- Lower bearing for a mower's sliding cutter carrier; it also clamps the upper lip of a rubber bellows.
- Datum: carrier axis and the flat roof of the tub's well, z up. The ring hangs under the roof.
- Carrier: PA6-GF30, 68 mm diameter, with two opposite keys, at 0 and 180 degrees, 4 mm wide to radius 36, that pass through. Its upper guide, bore 68.45 mm, is at z 42. Tilt at most 0.6 degrees.
- Roof: 3.5 mm thick, with six 3.4 mm holes for 2.9 mm thread-forming screws from above, at radius 41, every 60 degrees from 30. At radius 41 also a 3.06 mm round hole at 45 degrees, and at 225 a radial slot 3.06 x 4.06.
- Bellows lip: 1.2 mm thick, 90 mm hole, to be squeezed by a fifth. Its wall fits round 95 mm.
- Folded bellows from z -9 down.
- 150 N sideways on this bearing when the cutter snags. Dry running.
- One per mower, 20,000 a year.

Tilt depends on play and distance, so I put the bearing as low as the bellows allows, down to z -8. With the same 68.45 mm bore as the upper guide, 0.45 mm over 50 mm gives 0.5 degrees. The bore is narrowest at its foot, where the distance counts. Acetal runs dry on glass-filled nylon, and 150 N over 68 x 8 mm is only 0.3 MPa.

A plate of 95 mm diameter carries the bellows. Its edge lies 0.96 mm below the roof, and an inner land touches the roof itself. The screws thus clamp plastic on plastic, and the lip is always squeezed from 1.2 to 0.96 mm.

Two moulded 3 mm pins place the ring. One fits the round hole; the other sits in the slot and only stops it turning, so shrinkage cannot make them bind. Six bosses take the screws, and two slots let the keys pass. The gate lies on a flat 0.6 mm inside the edge, clear of the bellows.

The bosses are 5.8 mm across, twice the screw's diameter. Between each boss and the bearing's wall runs a groove 4.5 mm deep, and the steel that forms it is 1.1 mm thick. Bosses of 6.8 mm would leave only 0.6 mm, too thin for that depth.

The part in CadQuery (millimetres):

```python
"""Guide ring. The carrier's lower bearing. The well's roof, z 0 in the brief, lies at z 124 here (WELL_Z). The bellows is slipped over it on the bench, and its screws are driven from inside the tub, within the bellows' seal."""

import math
import cadquery as cq

WALL = 3.5
GATE_RELIEF = 0.6  # room for a gate's vestige on a face that fits
GUIDE_BOSS_D = 5.8  # twice the screw's diameter; leaves the mould 1.1 of steel beside the bearing's wall
SMALL_PILOT_D = 2.3
CARRIER_R = 34
WELL_Z = 124
GUIDE_D, GUIDE_Z, GUIDE_R = 2 * CARRIER_R + 0.45, 116, 47.5  # the carrier runs in its upper guide and in this ring's foot, and tilts by 0.5 degrees
GUIDE_PCD = 82
GUIDE_PIN_D = 3
GUIDE_PIN_TURN = 45
KEY_W = 4
KEY_R = CARRIER_R + 2


def tan(degrees):
    return math.tan(math.radians(degrees))


def polar(r, degrees):
    return r * math.cos(math.radians(degrees)), r * math.sin(math.radians(degrees))


def flared(x, length, width, z0, z1, draft=1):
    """A block centred on x, of length by width at z0, widening by its draft toward z1."""
    grow = 2 * abs(z1 - z0) * tan(draft)
    return (
        cq.Workplane("XY", origin=(x, 0, z0))
        .rect(length, width)
        .workplane(offset=z1 - z0)
        .rect(length + grow, width + grow)
        .loft(ruled=True)
    )


def lathe(profile):
    """A profile (r, z) turned about the upright through the origin."""
    return cq.Workplane("XZ").polyline(profile).close().revolve(360, (0, 0), (0, 1))


def post(d, z0, z1, draft=0.7):
    """A round post of diameter d at z0, narrowing by its draft toward z1."""
    return lathe([(0, z0), (d / 2, z0), (d / 2 - abs(z1 - z0) * tan(draft), z1), (0, z1)])


def pilot(mouth, depth, d):
    """A cored hole for a thread-forming screw, with its lead-in; a negative depth goes down."""
    way = math.copysign(1, depth)
    return lathe([(0, mouth - way), (d / 2 + 0.5, mouth - way), (d / 2 + 0.5, mouth), (d / 2, mouth + 0.6 * way), (d / 2 - abs(depth) * tan(0.6), mouth + depth),
                  (0, mouth + depth)])


GUIDE_SCREWS, GUIDE_PINS = ([polar(GUIDE_PCD / 2, a) for a in turns] for turns in (range(30, 360, 60), (GUIDE_PIN_TURN, GUIDE_PIN_TURN + 180)))  # from the cutter's axis
BELLOWS_WALL = 1.2
TOP_LIP_D = 2 * GUIDE_R - 5
TOP_LIP_Z = WELL_Z - 0.8 * BELLOWS_WALL

r, plate, land = GUIDE_D / 2, WELL_Z - WALL, TOP_LIP_D / 2 - 0.6
ring = lathe([(0, GUIDE_Z), (r + 2.7, GUIDE_Z), (r + 2.8, plate), (GUIDE_R, plate), (GUIDE_R - 0.05, TOP_LIP_Z), (land + 0.1, TOP_LIP_Z), (land, WELL_Z), (0, WELL_Z)])

# the keyway's housing, narrowing by 1 degree toward the foot
inset = (plate + 1 - GUIDE_Z) * tan(1)
head = cq.Sketch().rect(2 * KEY_R + 6, KEY_W + 6).vertices().fillet(1)
foot = cq.Sketch().rect(2 * KEY_R + 6 - 2 * inset, KEY_W + 6 - 2 * inset).vertices().fillet(1 - inset)
housing = (
    cq.Workplane("XY", origin=(0, 0, GUIDE_Z))
    .placeSketch(foot, head.moved(cq.Location(cq.Vector(0, 0, plate + 1 - GUIDE_Z))))
    .loft(ruled=True)
)
ring = ring.union(housing)

boss = post(GUIDE_BOSS_D, plate + 1, GUIDE_Z)
for x, y in GUIDE_SCREWS:
    ring = ring.union(boss.translate((x, y, 0)))

pin = lathe([(0, WELL_Z - 1), (GUIDE_PIN_D / 2, WELL_Z - 1), (GUIDE_PIN_D / 2 - 0.04, WELL_Z + 2.6), (1, WELL_Z + 3.2), (0, WELL_Z + 3.2)])
for x, y in GUIDE_PINS:
    ring = ring.union(pin.translate((x, y, 0)))

# a flat on the rim, so that the gate's vestige stays inside the circle
ring = ring.cut(flared(GUIDE_R - GATE_RELIEF + 5, 10, GUIDE_R, plate, WELL_Z))

bore = lathe([(0, GUIDE_Z), (r, GUIDE_Z), (r + 0.07, WELL_Z - 1), (r + 0.8, WELL_Z), (0, WELL_Z)])
keyway = flared(0, 2 * KEY_R + 0.8, KEY_W + 0.8, GUIDE_Z, WELL_Z)
ring = ring.cut(bore).cut(keyway)

screw_hole = pilot(WELL_Z, GUIDE_Z - WELL_Z, SMALL_PILOT_D)
for x, y in GUIDE_SCREWS:
    ring = ring.cut(screw_hole.translate((x, y, 0)))

result = ring
```
